In an air gripper this rod carries the piston's push and pull to two finger levers; 20,000 a year. Datum: its rear end, with the piston fully back.

- Rear: enters a 6 mm socket, 5 mm deep, and is held by an M3 screw that reaches 7 mm in. An O-ring of 5.5 mm bore, in a groove in the socket's wall, seals on the rod 2.3 to 3.7 mm from its end.
- It slides 4.5 mm in a 6 mm bush and a rod seal, and is put in from the finger end.
- The body's hole is 6.3 mm wide up to 19 mm, 8.9 mm up to 20.5 mm, then an open slot 9 mm high.
- At 25.41 mm a 3.01 mm cross pin carries two rollers, each 4.46 × 2.2 mm, side by side.
- Two levers, side by side and 4.42 mm over both, straddle the rollers and sweep up to 4.5 mm behind the pin.
- Loads: 141 N along, 38 N sideways at the pin, 44 N mm of twist at work and 600 N mm while the M3 screw is tightened, both of which the levers must hold.
- Greased; dry air.

The rod runs in a bush and a seal and holds a pressed pin, so it wants a hard, ground surface without being brittle. I turn it from stainless 420, harden it and temper it tough, then grind the shank, the slot and the pin holes.

The shank is 5.96 mm. Its rear end tapers to 5.2 mm over 1 mm, so that it enters the seal without cutting it, and the M3 thread is 8 mm deep.

The head is 8.5 mm across, to sink into the 8.9 mm counterbore. A 4.5 mm slot leaves two cheeks, 2 mm thick at the middle, which carry the pin at both ends and shut the rollers in. The slot leaves 0.04 mm on each side of the levers, so they keep the rod from turning. Its floor is 4.8 mm behind the pin, clear of their sweep. A countersink in the front face leads the rollers in.

CAD program (CadQuery, mm):

```python
"""Piston rod. Tapped for the piston at the rear. Its slotted head carries the drive pin at both ends, and shuts the rollers in."""

import math
import cadquery as cq

PITCH = {2: 0.4, 2.5: 0.45, 3: 0.5, 4: 0.7, 5: 0.8}
DRILL_POINT = 140
MOUTH = 0.3  # chamfer at the mouth of a hole
EDGE = 0.2  # broken edge
RUN_PLAY = 0.04  # off the shaft of a running fit
PIVOT_DEPTH = 42
PIVOT_Y = 12.5
RECESS_DEEP = 1.5
CIRCLIP_T = 1
RELIEF_W = 1
CAP_DEPTH = RECESS_DEEP + CIRCLIP_T
CAP_L = 4.5
BUMPER_L = 2
PISTON_L = 11.5
BOLT_D = 3
SOCKET_DEEP = 5
SOCKET_FLOOR = PISTON_L - SOCKET_DEEP
PISTON_HOME = CAP_DEPTH + CAP_L + BUMPER_L
CLEVIS_W = 4.5
ROD_D, ROD_THREAD, ROD_DRILL_DEEP = 6, 8, 9.5
ROD_TIP_D, ROD_TIP_L, ROD_RELIEF_D = 5.2, 1, 5.7  # 20 degree lead-in for rod seal and O-ring; run-out for the wheel
CLOSED_ANGLE = -5  # of each finger, with the piston at home
DRIVE_HOME = PIVOT_DEPTH + PIVOT_Y * math.tan(math.radians(CLOSED_ANGLE))
DRIVE_PIN_AT = round(DRIVE_HOME - PISTON_HOME - SOCKET_FLOOR, 2)
HEAD_D, HEAD_FROM, CLEVIS_FLOOR, ROD_END = 8.5, DRIVE_PIN_AT - 6, DRIVE_PIN_AT - 4.8, DRIVE_PIN_AT + 4
CLEVIS_MOUTH_D = 5.5  # a countersink in the head's face leads the rollers into the slot
DRIVE_HOLE_D = 3
DRIVE_MOUTH_D = 3.8


def turned(points):
    """The solid that an outline of (diameter, z) points sweeps about z."""
    outline = [(d / 2, z) for d, z in points]
    return cq.Workplane("XZ").polyline(outline).close().revolve(360, (0, 0, 0), (0, 1, 0))


def point_length(d):
    return d / 2 / math.tan(math.radians(DRILL_POINT / 2))


core = BOLT_D - PITCH[BOLT_D]
thread = turned([
    (0, 0),
    (BOLT_D + 2 * EDGE, 0),
    (BOLT_D, EDGE),
    (BOLT_D, ROD_THREAD),
    (core, ROD_THREAD),
    (core, ROD_DRILL_DEEP),
    (0, ROD_DRILL_DEEP + point_length(core)),
])
clevis_mouth = turned([(0, ROD_END - CLEVIS_MOUTH_D / 2), (CLEVIS_MOUTH_D, ROD_END), (0, ROD_END)])
clevis = cq.Workplane("XY", origin=(0, 0, CLEVIS_FLOOR)).box(
    CLEVIS_W, 2 * HEAD_D, ROD_END, centered=(True, True, False)
)

rod = turned([
    (0, 0),
    (ROD_TIP_D, 0),
    (ROD_D - RUN_PLAY, ROD_TIP_L),
    (ROD_D - RUN_PLAY, HEAD_FROM - RELIEF_W),
    (ROD_RELIEF_D, HEAD_FROM - RELIEF_W),
    (ROD_RELIEF_D, HEAD_FROM),
    (HEAD_D - 2 * MOUTH, HEAD_FROM),
    (HEAD_D, HEAD_FROM + MOUTH),
    (HEAD_D, ROD_END - MOUTH),
    (HEAD_D - 2 * MOUTH, ROD_END),
    (0, ROD_END),
])
rod = rod.cut(thread).cut(clevis_mouth).cut(clevis)

result = (
    rod.copyWorkplane(cq.Workplane("YZ", origin=(HEAD_D / 2, 0, DRIVE_PIN_AT)))
    .cskHole(DRIVE_HOLE_D, DRIVE_MOUTH_D, 90)
)
```
